A toy robot needs a chest front that covers its electronics and carries what a child sees and presses. It closes on the torso's flat front, which is the datum; heights are from the floor. Two 2.6 mm tapping screws come through the torso from behind, 33.5 mm each side of centre at height 156. A circuit board, 58 mm wide and 136 to 186 high, its lower corners rounded to 9 mm, hangs from the plate with its front face 6.6 mm ahead of the datum, on two more such screws at ±14, height 152. On the centreline sit a 16 mm lens at 166, its 18.2 mm flange seated 21.4 mm ahead, and a sliding 9 mm button at 142.5, its 11.6 mm flange seated 16.9 mm ahead. Two ornamental hoses lie on a face that leans back 40°, each with 1.6 mm pegs, 1.4 mm long, at ±20.1, height 188.7, and ±28.1, height 192.3. Indoor use; 60,000 a year.

Every screw comes from behind, so the visible face stays free of them. I mould the plate in ABS, parted at its rim and drawn straight forward, with a skin of 1.6 mm and silver paint. The relief stands solid on that skin, though: the wall is 3.1 mm over the shield, about half of the front, and about 4 mm at the rim above it and the chevrons. That slows cooling and risks sink marks under the paint. Before the mould is cut, the back must be hollowed by 1.5 mm behind the shield and its rim, and by 1.2 mm behind the wings under the chevrons, and the bosses carried on to the new skin. Each hollow must end 1.6 mm inside the outer edge of the relief it follows, where the skin would otherwise thin to as little as 0.1 mm, and must spare the wall behind the nozzles' blind holes. The rim then keeps about 2.5 mm and the chevrons 3 mm, which may still sink a little.

The skin is curved, so lens and button get flat-bottomed pockets behind raised bezels. The lens hole is 16.1 mm, close because the lens is fixed. The button's is 9.5 mm, which leaves 0.25 mm all round for sliding.

The hose pegs stand at 40° to the mould's draw. Round holes square to that face would need slides. Instead, 3 mm holes run along the draw, wide enough for a 1.6 mm peg to enter at a slant.

Four bosses of 5.2 mm with 2.1 mm pilot holes take the screws. The two for the board start 6.6 mm ahead of the rim, so they set its position without spacers.

CAD program (build123d, mm):

```python
"""Chest plate. Its visible face looks toward -y; the torso's flat front lies at y = -36, and z is the height from the floor."""

from functools import cache
from math import acos, atan2, copysign, cos, degrees, radians, sin, tan
from build123d import *

WALL = 1.6
DRAFT = 1.0
BOSS_DRAFT = 0.6
SEAT_DEEP = 2.6
PAST = 1.5  # bodies run this far over the seam before they are trimmed
SIDE, FRONT, PLAN = Plane.YZ, Plane.XZ, Plane.XY  # sketches in (y, z), (x, z) and (x, y)
PILOT_D = 2.1
BOSS_D = 5.2
SPIGOT = 0.8  # by default a boss starts this far behind its plane; the four here set their own start
TORSO_FRONT = 36
STRAP = [(40, 153), (40.8, 160), (41.2, 167), (41.3, 180), (41.3, 187), (40.8, 195)]
STRAP_W = 7.6
CHEST = [(127.5, 36, 10), (138, 37.5, 14), (152, 39.5, 18), (168, 41, 20.5), (182, 41, 18), (193, 40, 14), (202, 38, 10)]
YOKE_SLOPE, YOKE_AT = 40, (-48.5, 189)  # the flat under the hoses, and a point (y, z) on it
SHIELD = [(0, 137.5), (6, 129.2), (33, 129.2, 2), (39.5, 167.4, 1), (22, 169.8, 30), (0, 182.6, 12)]
WING = [(20.5, 181, 1), (30, 176.2, 16), (38.5, 173, 1), (38.5, 191.5, 1)]
BIB = [(0, 176), (24, 168), (37.5, 169), (37.5, 171), (28.5, 175, 20), (16, 182.5, 20), (8, 190.5), (0, 191.5)]
BREAST_RIM = [(0, 180.8, 12), (21.5, 168.2, 30), (38.6, 165.6), (39, 168.6), (22.5, 171.4, 30), (0, 184.8, 12)]
NOSE_TAB = ((5.2, 187), (10.4, 188.6))
CHEVRON = [(25.5, 180.8), (37.2, 174.8), (31.5, 180.8), (37, 187.6)]
LENS_Z, LENS_D, LENS_BEZEL, BUTTON_Z, BUTTON_D, BUTTON_BEZEL = 166, 16, 60, 142.5, 9, 55.5
NOZZLE, NOZZLE_D, NOZZLE_COLLARS = (22.5, 132.7), 9, (28, 31.2)
NOSE_HOLES = [(0, 190), (-2.4, 186), (2.4, 186)]
HOSE_R = 15
HOSE_CENTRE = (17, 15)
HOSE_ARC = (-102, -18)
HOSE_PEG = 24
HOSE_BLOCK = (27.5, 36, 200, 204.3)
CHEST_SCREWS = [(33.5, 156), (-33.5, 156)]
BOARD_Y = -41
BOARD_T = 1.6
BOARD_SCREWS = [(-14, 152), (14, 152)]


def polar(r, angle, centre=(0, 0)):
    return centre[0] + r * cos(radians(angle)), centre[1] + r * sin(radians(angle))


def rect(u0, u1, v0, v1, r=0):
    return [(u0, v0, r), (u1, v0, r), (u1, v1, r), (u0, v1, r)]


def flipped(corners):
    return [(-u, *rest) for u, *rest in reversed(corners)]


def both_sides(corners):
    """A symmetric outline from its right half."""
    return [*corners, *flipped([c for c in corners if c[0]])]


def inset(corners, by):
    """An outline of corners (u, v, radius) with every edge moved inward."""
    pts = [Vector(*c[:2]) for c in corners]
    hand = copysign(1, sum(a.cross(b).Z for a, b in zip(pts, pts[1:] + pts[:1])))
    moved = []
    for i, p in enumerate(pts):
        a, b = (p - pts[i - 1]).normalized(), (pts[(i + 1) % len(pts)] - p).normalized()
        q = p + Vector(-a.Y - b.Y, a.X + b.X) * (hand * by / (1 + a.dot(b)))
        r = corners[i][2] if len(corners[i]) > 2 else 0
        moved.append((q.X, q.Y, r and max(r - by * copysign(1, a.cross(b).Z * hand), 0.4 * r)))
    return moved


def outline(corners, on=PLAN, at=0):
    """A closed wire through corners (u, v, radius) on a plane."""
    n, pts = len(corners), [Vector(c[0], c[1], at) for c in corners]
    ways = [(pts[(i + 1) % n] - pts[i]).normalized() for i in range(n)]
    half = [acos(max(-1, min(1, ways[i - 1].dot(ways[i])))) / 2 for i in range(n)]
    want = [(c[2] if len(c) > 2 else 0) * tan(h) for c, h in zip(corners, half)]
    room = [min(1, 0.94 * (pts[(i + 1) % n] - pts[i]).length / max(want[i] + want[(i + 1) % n], 1e-9)) for i in range(n)]
    reach = [want[i] * min(room[i - 1], room[i]) for i in range(n)]
    edges, to = [], on.from_local_coords
    for i, p in enumerate(pts):
        if reach[i]:
            crown = p + (ways[i] - ways[i - 1]).normalized() * (reach[i] * tan(half[i] / 2))
            edges.append(Edge.make_three_point_arc(to(p - ways[i - 1] * reach[i]), to(crown), to(p + ways[i] * reach[i])))
        edges.append(Edge.make_line(to(p + ways[i] * reach[i]), to(pts[(i + 1) % n] - ways[i] * reach[(i + 1) % n])))
    return Wire(edges)


def hump(u, v0, v1, high, full=0.6, on=SIDE, lean=0, skew=0):
    """Half a section of the chest or its nose at u: v0 to v1 wide at the rim, high above it, leaning in for draft."""
    mid, half, tall = (v0 + v1) / 2, (v1 - v0) / 2, high + PAST
    place = lambda v, w: on.from_local_coords((u + w * tan(radians(lean)) + skew * (v - mid), v, w))
    arcs = [[place(mid + s * half, -PAST), place(mid + s * (half - 0.04 * tall), full * tall - PAST), place(mid + s * full * half * 0.95, high), place(mid, high)] for s in (-1, 1)]
    return Wire([Edge.make_bezier(*arcs[0]), Edge.make_bezier(*arcs[1][::-1]), Edge.make_line(arcs[1][0], arcs[0][0])])


def lofted(*runs):
    """One solid from runs of sections: each run is smooth, and a crease lies where two runs share a section."""
    if len(runs) == 1:
        return Solid.make_loft(runs[0], ruled=len(runs[0]) == 2)
    faces = []
    for k, run in enumerate(runs):
        *sides, first, last = Solid.make_loft(run, ruled=len(run) == 2).faces()
        faces += sides + [first] * (k == 0) + [last] * (k == len(runs) - 1)
    return Solid(Shell(faces)).fix()


def slab(corners, lo, hi, on=PLAN, draft=DRAFT, ease=0):
    """An outline drawn from lo to hi, narrowing by the draft, with its far edge rounded by ease."""
    way, slope = copysign(1, hi - lo), tan(radians(draft))
    level = lambda short, extra: outline(inset(corners, (abs(hi - lo) - short) * slope + extra), on, hi - way * short)
    if not ease:
        return lofted([outline(corners, on, lo), level(0, 0)])
    knee = level(ease, 0)
    return lofted([outline(corners, on, lo), knee], [knee, level(0.3 * ease, 0.32 * ease), level(0, ease)])


def rod(at, lo, hi, d, on=PLAN, draft=0):
    """A round of diameter d at lo that narrows toward hi by the draft (widens, if it is negative)."""
    base = Plane(on.from_local_coords((*at, lo)), on.x_dir, on.z_dir * copysign(1, hi - lo))
    base = Plane(base.origin, (base.x_dir * 3 + base.y_dir * 2).normalized(), base.z_dir)
    if not draft:
        return Solid.make_cylinder(d / 2, abs(hi - lo), base)
    return Solid.make_cone(d / 2, d / 2 - abs(hi - lo) * tan(radians(draft)), abs(hi - lo), base)


def pilot(at, mouth, end, on=PLAN, d=PILOT_D):
    """A cored hole for a tapping screw, of diameter d where the thread grips."""
    return rod(at, mouth, end, d + 0.08, on, BOSS_DRAFT)


def turned(profile, at=(0, 0), on=PLAN):
    """A profile of corners (r, height, radius) turned about a plane's normal."""
    origin = on.from_local_coords((*at, 0))
    across = (on.x_dir * 3 + on.y_dir * 2).normalized()
    return Solid.revolve(Face(outline(profile, Plane(origin, across, across.cross(on.z_dir)))), 360, Axis(origin, on.z_dir))


def beyond(on, at=0):
    """All that lies on the far side of a plane."""
    return Solid.make_box(800, 800, 400, Plane(on.from_local_coords((-400, -400, at - 400)), on.x_dir, on.z_dir))


def strip(a, b, wide, r=0):
    """The outline of a bar from a to b."""
    angle = degrees(atan2(b[1] - a[1], b[0] - a[0]))
    return [(*polar(wide / 2, angle + turn, end), r) for end, turn in ((a, 90), (a, -90), (b, -90), (b, 90))]


def screw_boss(at, top, on=SIDE, foot=-SPIGOT, d=BOSS_D):
    return rod(at, foot, top, d, on, -BOSS_DRAFT)


YOKE = Plane((0, *YOKE_AT), (1, 0, 0), (0, -cos(radians(YOKE_SLOPE)), sin(radians(YOKE_SLOPE))))


def chest_loft(t=0):
    on = Plane((0, -TORSO_FRONT, 0), (0, 0, 1), (0, -1, 0))
    return lofted([hump(z + t * ((k == 0) - (k == len(CHEST) - 1)), t - half, half - t, deep - t, 0.5, on, 6 * ((k == 0) - (k == len(CHEST) - 1))) for k, (z, half, deep) in enumerate(CHEST)])


@cache
def chest_body(t=0):
    return chest_loft(t).cut(beyond(Plane(YOKE.origin, YOKE.x_dir, -YOKE.z_dir), t)).solid()


def chest_nose(t=0):
    on = Plane((0, -TORSO_FRONT, 0), (0, 0, 1), (0, -1, 0))
    return lofted([hump(z, t - half, half - t, deep - t, 0.5, on, lean) for z, half, deep, lean in ((178 + t, 20, 19, 2), (186, 17, 20.3, 0), (193, 11.5, 18.5, 0), (199 - t, 4.5, 14, -3))])


def chest_relief(corners, high):
    return chest_loft(-high) & slab(corners, TORSO_FRONT + 0.5, TORSO_FRONT + 28, FRONT)


def strap_links(t=0):
    ends = lambda a, b: ((a[0], a[1] - 0.6), (b[0], b[1] + 0.6))
    if t:
        return [slab(hand(strip(*[(x - 2, z) for x, z in ends(a, b)], STRAP_W + 4 - 2 * t - 0.2 * (k % 2))), TORSO_FRONT - 2, TORSO_FRONT + 4.6 - t + 0.1 * (k % 2), FRONT, 3)
                for k, (a, b) in enumerate(zip(STRAP[1:-2], STRAP[2:-1])) for hand in (list, flipped)]
    return [slab(hand(strip(*ends(a, b), STRAP_W - 0.3 * (k % 2), 1.5)), TORSO_FRONT - 1, TORSO_FRONT + 4.6 + 0.3 * (k % 2) - 0.6 * (k == 4), FRONT, 2, 1.4) for k, (a, b) in enumerate(zip(STRAP, STRAP[1:])) for hand in (list, flipped)]


def chest_trim():
    """Shield, wings with their chevrons, bezels, nozzles and their pipes, and the blocks that the hoses run into."""
    rim = [*BREAST_RIM, *flipped(BREAST_RIM[1:-1])]
    pieces = [chest_relief(both_sides(BIB), 0.8), chest_relief(both_sides(SHIELD), 1.5), chest_relief(rim, 2.4)]
    for z, d, top in ((LENS_Z, LENS_D, LENS_BEZEL), (BUTTON_Z, BUTTON_D, BUTTON_BEZEL)):
        pieces.append(turned([(0, top - 8), (d / 2 + 4, top - 8), (d / 2 + 3, top, 1.2), (0, top)], (0, z), FRONT))
    for s, hand in ((1, list), (-1, flipped)):
        pieces += [chest_relief(hand(WING), 1.2), chest_relief(hand(CHEVRON), 2.6), chest_nose(-0.7) & slab(hand(strip(*NOSE_TAB, 3.4)), 46, 62, FRONT)]
        pieces.append(turned([(0, 38), (NOZZLE_D / 2 + 0.2, 38), (NOZZLE_D / 2, 50, 1), (0, 50)], (s * NOZZLE[0], NOZZLE[1]), FRONT))
        pieces += [chest_relief(hand(rect(25, 35, 129.6, 133.4, 1.5)), 2.6), *[chest_relief(hand(rect(x, x + 1.4, 129, 134, 0.5)), 3.2) for x in NOZZLE_COLLARS]]
        pieces.append(slab(hand(rect(*HOSE_BLOCK, 0.8)), TORSO_FRONT - 1, 42, FRONT, 2))
    return pieces


def hose_pegs():
    return [polar(HOSE_R, angle, HOSE_CENTRE) for angle in (HOSE_ARC[0] + HOSE_PEG, HOSE_ARC[1] - HOSE_PEG)]


def hose_holes():
    spots = [YOKE.from_local_coords((u, v, -0.8)) for u, v in hose_pegs()]
    return [rod((s * p.X, p.Z), -p.Y - 5, -p.Y + 5, 3, FRONT) for p in spots for s in (1, -1)]


def chest_pockets():
    """Flat seats behind the bezels for the flanges of lens and button."""
    return [rod((0, z), 45, top - SEAT_DEEP, d + 3.6, FRONT, DRAFT) for z, d, top in ((LENS_Z, LENS_D, LENS_BEZEL), (BUTTON_Z, BUTTON_D, BUTTON_BEZEL))]


bosses = [screw_boss(at, 60, FRONT, TORSO_FRONT) for at in CHEST_SCREWS] + [screw_boss(at, 60, FRONT, BOARD_T - BOARD_Y) for at in BOARD_SCREWS]
with BuildPart() as chest:
    add(chest_body())
    for trim in (chest_nose(), *chest_trim(), *strap_links()):
        add(trim)
    add(beyond(FRONT, TORSO_FRONT), mode=Mode.SUBTRACT)
    for room in (chest_body(WALL), chest_nose(WALL), *strap_links(WALL), *chest_pockets()):
        add(room, mode=Mode.SUBTRACT)
    add([boss & chest_body(WALL / 2) for boss in bosses])
    add([*[pilot(at, TORSO_FRONT - 1, TORSO_FRONT + 7.2, FRONT) for at in CHEST_SCREWS], *[pilot(at, -BOARD_Y, 7.6 + BOARD_T - BOARD_Y, FRONT) for at in BOARD_SCREWS]], mode=Mode.SUBTRACT)
    add([rod((0, LENS_Z), 50, 62, LENS_D + 0.1, FRONT), rod((0, BUTTON_Z), 46, 62, BUTTON_D + 0.5, FRONT), *hose_holes()], mode=Mode.SUBTRACT)
    add([*[rod(at, 48, 62, 1.4, FRONT) for at in NOSE_HOLES], *[rod((s * NOZZLE[0], NOZZLE[1]), 46.3, 52, 5.6, FRONT, -2) for s in (1, -1)]], mode=Mode.SUBTRACT)

result = chest.part
```
